A serving robot's shelf is a thin plastic dish, 449 × 400 mm, that cannot bear its load alone. The part wanted lies under it and passes the load to two arms.

Datum: on the shelf's centreline, x forward; the dish runs from x -232 to 217 and y ±200, with corners of 162 mm radius.

- The dish has nine bosses for 2.9 mm screws, on one flat level: (-222, 0), (-160, ±148), (-7.5, ±190), (145, ±148), (190, ±80).
- Ribs under the dish's floor, in a grid of 50 × 70 mm, end on the same level and rest on the part. Between them, 2.5 mm is free above it.
- The dish's rim hangs 6 mm below that level, and its inner face lies up to 2.8 mm inside the dish's edge.
- The arms offer flat tops from x -20 to 125 and y ±3 to ±26, with slots for M5 screws at about x 105 and -5, y ±12.
- A column 124 mm wide stands at the front, its bowed back reaching x 146. The shelf slides on from behind it.
- Load: 10 kg spread out, plus 100 N from a hand on the rear rim.
- It must not show beyond the dish, and should be light, as it sits high up.
- 3,000 a year.

All contacts lie on two flat faces, so a flat plate does the job: 5 mm aluminium 5052, laser-cut, with no bends and no tool. It follows the dish 3.5 mm inside its edge, so it stays hidden. The notch for the column is open to the front, with 1.5 mm of clearance, which lets the shelf slide on from behind.

The worst section is at the rear arm screws, where 229 mm of width is left between the holes: Z = 229 × 5² / 6 = 954 mm³. The hand gives 100 N × 0.227 m = 22.7 N m and the load behind this line about 5 more. That is 29 MPa on average, and more close to the screws, against a yield of about 190.

That margin pays for eight 80 mm windows, which save about 0.54 kg. They lie out toward the rim, away from the middle, where the plate carries its load into the arms.

Four 6.4 mm holes take M5 clinch nuts, and nine of 3.6 mm let the dish's screws through.

The model, in FreeCAD:

```python
"""Shelf carrier."""

import math
import FreeCAD as App
import Part
from FreeCAD import Vector

SIDES = (1, -1)
CLINCH = {3: 4.2, 4: 5.4, 5: 6.4}  # holes for self-clinching nuts and standoffs
BOW = 7  # how far the four flanks of an oval bow out
COLUMN_HALF = 62
COLUMN_BOW = 13
COLUMN_R = 16
SHELF_OVAL = (-232, 217, 200, 162)  # rear, front, half width, corner radius
SHELF_CREASE = 159
CARRIER_T = 5
SHELF_ARM_SCREWS = (105, -5)
SHELF_ARM_SCREW_Y = 12
CARRIER_WINDOWS, CARRIER_WINDOW_D = ((-156, 54), (-88, 124), (8, 130), (103, 114)), 80  # out near the rim, where the plate bends least


def oval(rear, front, half, corner, inset=0):
    """The plan of the dish, or of the plate under it: four bowed flanks and four corner arcs, all tangent."""
    middle = Vector((rear + front) / 2, 0, 0)
    cx, cy, r = (front - rear) / 2 - BOW - corner, half - BOW - corner, corner - inset
    start, end = 2 * math.atan(BOW / cy), math.pi / 2 - 2 * math.atan(BOW / cx)

    def spot(a, b, angle):
        return middle + Vector(a * (cx + r * math.cos(angle)), b * (cy + r * math.sin(angle)), 0)

    tip, flank, mid = Vector(cx + r + BOW, 0, 0), Vector(0, cy + r + BOW, 0), math.pi / 4
    points = [spot(1, -1, start), middle + tip, spot(1, 1, start), spot(1, 1, mid), spot(1, 1, end), middle + flank,
              spot(-1, 1, end), spot(-1, 1, mid), spot(-1, 1, start), middle - tip, spot(-1, -1, start), spot(-1, -1, mid),
              spot(-1, -1, end), middle - flank, spot(1, -1, end), spot(1, -1, mid), spot(1, -1, start)]
    return Part.Wire([Part.Arc(*points[k:k + 3]).toShape() for k in range(0, 16, 2)])


def column_section(depth, inset=0, half=COLUMN_HALF, bow=COLUMN_BOW):
    """A bowed back, two flat flanks and a round-cornered front; X runs forward from the rear crease."""
    radius, w, r = (half ** 2 + bow ** 2) / (2 * bow), half - inset, COLUMN_R - inset
    crease = radius - bow - math.sqrt((radius - inset) ** 2 - w ** 2)
    cx = depth - COLUMN_R
    cy = w - r

    def corner(s):
        return [Vector(cx + r * math.sin(a), s * (cy + r * math.cos(a)), 0) for a in (0, math.pi / 4, math.pi / 2)]

    left, right = corner(1), corner(-1)
    rear_left, rear_right = Vector(crease, w, 0), Vector(crease, -w, 0)
    return Part.Wire([Part.Arc(rear_left, Vector(inset - bow, 0, 0), rear_right).toShape(),
                      Part.LineSegment(rear_right, right[0]).toShape(),
                      Part.Arc(*right).toShape(),
                      Part.LineSegment(right[2], left[2]).toShape(),
                      Part.Arc(*left[::-1]).toShape(),
                      Part.LineSegment(left[0], rear_left).toShape()])


def shelf_bosses():
    """Under the rim: the middle of each corner, of each flank and of the rear, and both sides of the notch."""
    ring = oval(*SHELF_OVAL, 10)
    spots = [edge.valueAt((edge.FirstParameter + edge.LastParameter) / 2) for edge in ring.Edges]
    return [(p.x, p.y) for p in spots if p.x < 200] + [(SHELF_OVAL[1] - 27, s * 80) for s in SIDES]


def holes(d, points):
    return [Part.makeCylinder(d / 2, CARRIER_T + 2, Vector(x, y, -1)) for x, y in points]


def both(points):
    return [(x, s * y) for s in SIDES for x, y in points]


carrier = Part.Face(oval(*SHELF_OVAL, 3.5)).extrude(Vector(0, 0, CARRIER_T))

notch = Part.Face(column_section(140, -1.5)).extrude(Vector(0, 0, CARRIER_T + 2))
notch.translate(Vector(SHELF_CREASE, 0, -1))

cuts = [notch]
cuts += holes(CARRIER_WINDOW_D, both(CARRIER_WINDOWS))
cuts += holes(3.6, shelf_bosses())
cuts += holes(CLINCH[5], [(x, s * SHELF_ARM_SCREW_Y) for x in SHELF_ARM_SCREWS for s in SIDES])

result = carrier.cut(cuts)
Part.show(result)
```
